A lid is needed to close the oil room of a small gear unit, 2,000 times a year, against splashing oil inside and water jets outside. Positions are along the unit from the motor's joint face, then across from its axis. The opening runs from 22.5 to 92.5 mm and 54 mm to each side, with a bay back to 17.5 mm between -6 and +46 mm across. The flat rim around it runs from 9 to 106 mm; it is 139 mm wide up to 64 mm and 125 mm beyond. Right behind it, at 9 mm, the round motor flange stands up to 14 mm above the rim, over the middle 77 mm of its width. M6 threads wait at (16, 62), (57.5, 62), (99, 55), (99, 0), (99, -55), (57.5, -62), (16, -62) and (16, -15). A 0.5 mm gasket lies between, and a turning wheel comes within 2.9 mm of the lid's joint face. A breather keeps the pressure low.

With hardly any pressure, the lid only has to stay flat between its screws and keep the gasket closed. I die-cast it in A380, which gives the crowned top, the screw pockets and the hollow underside in one shot. Then I mill the joint face and drill the screw holes.

The outline follows the housing's rim, with its step. Each screw sits in a pocket of 8 mm radius on a 4.5 mm thick floor, so the heads are sunk into the crown and a socket still reaches them. The screw at (16, -15) has its axis only 7 mm from the motor flange, so it needs a slim socket, under 14 mm in outside diameter. Inside, the lid is hollowed 5 mm deep, which saves metal and adds room over the wheel. A land at least 7 mm wide is left around the edge for the gasket, wider at the screws.

The top rises to 11.5 mm in the middle and has six shallow flutes along it. Under the flutes the metal is still about 3.5 mm thick. The hollow has 5° of draft, so it leaves the die easily.

The part in CadQuery (millimetres):

```python
"""Gear cover."""

import cadquery as cq

CORE_DRAFT = 2  # degrees, on the lid's outer edge
DIE_STOCK = 0.5
DIE_RADIUS = 1
CLEAR = {3: 3.4, 4: 4.5, 5: 5.5, 6: 6.6}
BOX_STEP = 64.5
WIDE_HALF = 70
NARROW_HALF = 62.5
RIM_FRONT = 106
COVER_SCREWS = [(16, 62), (57.5, 62), (99, 55), (99, 0), (99, -55), (57.5, -62), (16, -62), (16, -15)]  # station, across
COVER_REAR, COVER_RIM, COVER_CROWN, COVER_EDGE, COVER_CEILING, COVER_LAND = 9.3, 4.5, 11.5, 8.5, 5, 7
COVER_FLUTE_PITCH, COVER_FLUTE_R, COVER_FLUTE_DEPTH, COVER_POCKET_R = 17.5, 18, 1.8, 8
COVER_BRIDGES = [(48, 44), (48, -44)]


def prism(outline, start, end, draft=0):
    """An outline drawn from one station to another, narrowing by the draft."""
    return cq.Workplane("XY", origin=(0, 0, start)).placeSketch(outline).extrude(end - start, taper=draft)


def cover_outline(inset=0):
    side = [
        (COVER_REAR + inset, WIDE_HALF - 0.7 - inset),
        (BOX_STEP - inset, WIDE_HALF - 0.7 - inset),
        (BOX_STEP + 3 - inset, NARROW_HALF - inset),
        (RIM_FRONT - inset, NARROW_HALF - inset),
    ]
    points = [(x, -y) for x, y in side] + side[::-1]
    return (
        cq.Sketch()
        .polygon([*points, points[0]])
        .vertices("not(<X or >X)")
        .fillet(3)
        .reset()
        .vertices("<X or >X")
        .fillet(max(6.5 - inset, 2))
        .reset()
    )


def gear_cover_casting():
    half = WIDE_HALF
    crown_r = (half ** 2 + (COVER_CROWN - COVER_EDGE) ** 2) / 2 / (COVER_CROWN - COVER_EDGE)
    crown = lambda across: COVER_CROWN - across ** 2 / 2 / crown_r

    # crowned and fluted top
    top = (
        cq.Workplane("YZ")
        .moveTo(-half, COVER_EDGE)
        .threePointArc((0, COVER_CROWN), (half, COVER_EDGE))
        .lineTo(half, 0)
        .lineTo(-half, 0)
        .close()
        .extrude(RIM_FRONT + 1)
    )
    for y in ((k - 2.5) * COVER_FLUTE_PITCH for k in range(6)):
        flute = (
            cq.Workplane("YZ")
            .center(y, crown(y) - COVER_FLUTE_DEPTH + COVER_FLUTE_R)
            .circle(COVER_FLUTE_R)
            .extrude(RIM_FRONT + 1)
        )
        top = top.cut(flute)
    bridge = cq.Sketch().rect(4.5, COVER_FLUTE_PITCH - 1).vertices().fillet(1).reset()
    for x, y in COVER_BRIDGES:
        top = top.union(prism(bridge, COVER_CEILING + 2, crown(y) - 0.5, 10).translate((x, y, 0)))

    # hollow, kept clear of the screws
    hollow = (
        cover_outline(COVER_LAND)
        .push(COVER_SCREWS)
        .circle(COVER_POCKET_R + 3, mode="s")
        .reset()
        .clean()
        .vertices()
        .fillet(2)
        .reset()
    )

    # screw pocket
    pocket = (
        cq.Workplane("XZ")
        .polyline([
            (0, COVER_RIM),
            (COVER_POCKET_R - 0.75, COVER_RIM),
            (COVER_POCKET_R, COVER_RIM + 1),
            (COVER_POCKET_R + 1.5, COVER_CROWN + 1),
            (0, COVER_CROWN + 1),
        ])
        .close()
        .revolve(360, (0, 0, 0), (0, 1, 0))
    )

    part = prism(cover_outline(1.2), 0, COVER_CROWN + 1, 8).intersect(top)
    part = part.union(prism(cover_outline(), -DIE_STOCK, COVER_RIM - 1.5, CORE_DRAFT))
    for x, y in COVER_SCREWS:
        part = part.cut(pocket.translate((x, y, 0)))
    part = part.cut(prism(hollow, -DIE_STOCK, COVER_CEILING, 5))
    ceiling = cq.selectors.BoxSelector(
        (0, -half - 10, COVER_CEILING - 0.05),
        (RIM_FRONT + 10, half + 10, COVER_CEILING + 0.05),
        boundingbox=True,
    )
    return part.edges(ceiling).fillet(DIE_RADIUS)


# machine the joint face, then drill the screw holes
stock = cq.Workplane("XY").box(300, 300, 10, centered=(True, True, False)).translate((0, 0, -10))
screw_holes = cq.Workplane("XY").pushPoints(COVER_SCREWS).circle(CLEAR[6] / 2).extrude(COVER_RIM)

result = gear_cover_casting().cut(stock).cut(screw_holes)
```
